Please design the support for the front bearing of a sprayer's fan shaft. Datum: the top face of a 30 mm wide cross tube, at its middle, straight below the shaft.

- The shaft runs fore and aft, 250 mm up. Its flange bearing is 125 mm across, with an 80 mm spigot and four M10 bolts on a 100 mm circle, and sits on the rear side.
- A belt pulley's rear face is 30 mm ahead of the datum.
- The belt's idler has an M12 bolt 70 mm up, which must shift from 8 mm left to 52 mm right.
- A shaft guard, 150 mm wide inside, slips over from above. Its M6 screws enter from both sides, 27 mm behind the datum, 230 and 300 mm up.

When the clutch bites, the belt pulls the bearing down with 1.5 kN and sideways with 200 N. One per machine, 300 a year, washed down daily.

The loads are small; what matters is a flat, upright face that doesn't sway. One folded channel gives that: a 150 mm web across the shaft and two 55 mm flanges turned rearward. The web is stiff against the belt's sideways pull, and the flanges stiffen it fore and aft.

The width suits both neighbours. Outside, 150 mm fills the guard. Inside, 142 mm takes the 125 mm bearing flange with 8.5 mm on each side, clear of the bends.

I use 4 mm S235, bent at 4 mm inner radius and 320 mm high, so both pairs of guard screws land on the flanges. They hold clinch nuts, as no hand reaches behind them. The web's front face is flush with the tube's, 15 mm short of the pulley.

The laser cuts everything in the flat: an 80.4 mm spigot hole, four 11 mm bolt holes, and a 13.5 mm slot with 60 mm of travel for the idler. The foot is welded to the tube.

CAD program (build123d, mm):

```python
"""Bearing stand. x runs to the right, y forward, z up from the ground; the brief's datum lies at (0, 365, 460)."""

from math import cos, radians, sin
from build123d import *

CUT = Mode.SUBTRACT
TUBE_30 = (30, 30, 3, 4)
CLEAR = {4: 4.5, 5: 5.5, 6: 6.6, 8: 9, 10: 11, 12: 13.5, 16: 17}  # clearance holes
CLINCH = {3: 4.2, 5: 6.4, 6: 8.7}  # holes for clinch nuts and standoffs
DECK_Z = 400
DECK_TOP = DECK_Z + TUBE_30[1]
UCFC206 = (30, 125, 100, 80, 10, 41)
SPIGOT_PLAY = 0.4
JOCKEY_AT = (22, 530)
JOCKEY_SLOT = (-8, 52)
SKID_TOP = DECK_TOP + TUBE_30[1]
SKID_YS = (29, 365)
STAND_T = 4
STAND_W = 150
STAND_Y = SKID_YS[1] + TUBE_30[0] / 2
STAND_FLANGE = 55
STAND_TOP = 780
STAND_NUTS = [(338, 690), (338, 760)]
FAN_Z = 710


def outline(*corners):
    """A face through corners (u, v) or (u, v, radius)."""
    with BuildSketch() as sketch:
        Polygon(*[c[:2] for c in corners], align=None)
        for u, v, radius in [c for c in corners if len(c) > 2 and c[2]]:
            fillet(sketch.vertices().sort_by_distance((u, v, 0))[0], radius)
    face = sketch.face()
    return face if face.normal_at().Z > 0 else -face


def folded(corners, t, r):
    """The section of a folded sheet: one face runs through the corners, the metal lies to its left. A third value is that bend's inner radius."""
    points = [Vector(*c[:2]) for c in corners]
    lefts = [(b - a).normalized().rotate(Axis.Z, 90) for a, b in zip(points, points[1:])]
    near, far = [], []
    for corner, p, m, n in zip(corners, points, lefts[:1] + lefts, lefts + lefts[-1:]):
        q, turn, inner = p + (m + n) * (t / (1 + m.dot(n))), m.cross(n).Z, corner[2] if len(corner) > 2 else r
        near.append((p.X, p.Y, bool(turn) * (inner + t * (turn > 0))))
        far.append((q.X, q.Y, bool(turn) * (inner + t * (turn < 0))))
    return outline(*near, *far[::-1])


def holes(points, d, plane=Plane.XY, depth=None):
    """Holes square to plane: right through, or so deep under it."""
    with BuildSketch(plane) as sketch:
        with Locations(*points):
            Circle(d / 2)
    extrude(sketch.sketch, -(depth or 2000), both=not depth, mode=CUT)


def polar(r, angle):
    return r * cos(radians(angle)), r * sin(radians(angle))


def circle_of(diameter, count, start=45):
    return [polar(diameter / 2, start + 360 * k / count) for k in range(count)]


w, y0 = STAND_W / 2, STAND_Y - STAND_FLANGE
with BuildPart() as part:
    extrude(Plane.XY.offset(SKID_TOP) * folded([(w, y0), (w, STAND_Y), (-w, STAND_Y), (-w, y0)], STAND_T, 4), STAND_TOP - SKID_TOP)
    holes([(0, FAN_Z)], UCFC206[3] + SPIGOT_PLAY, Plane.XZ)
    holes([(u, FAN_Z + v) for u, v in circle_of(UCFC206[2], 4)], CLEAR[10], Plane.XZ)
    holes(STAND_NUTS, CLINCH[6], Plane.YZ)
    with BuildSketch(Plane.XZ.offset(-STAND_Y)):
        with Locations((sum(JOCKEY_SLOT) / 2, JOCKEY_AT[1])):
            SlotCenterToCenter(JOCKEY_SLOT[1] - JOCKEY_SLOT[0], CLEAR[12])
    extrude(amount=STAND_T, mode=CUT)

result = part.part
```
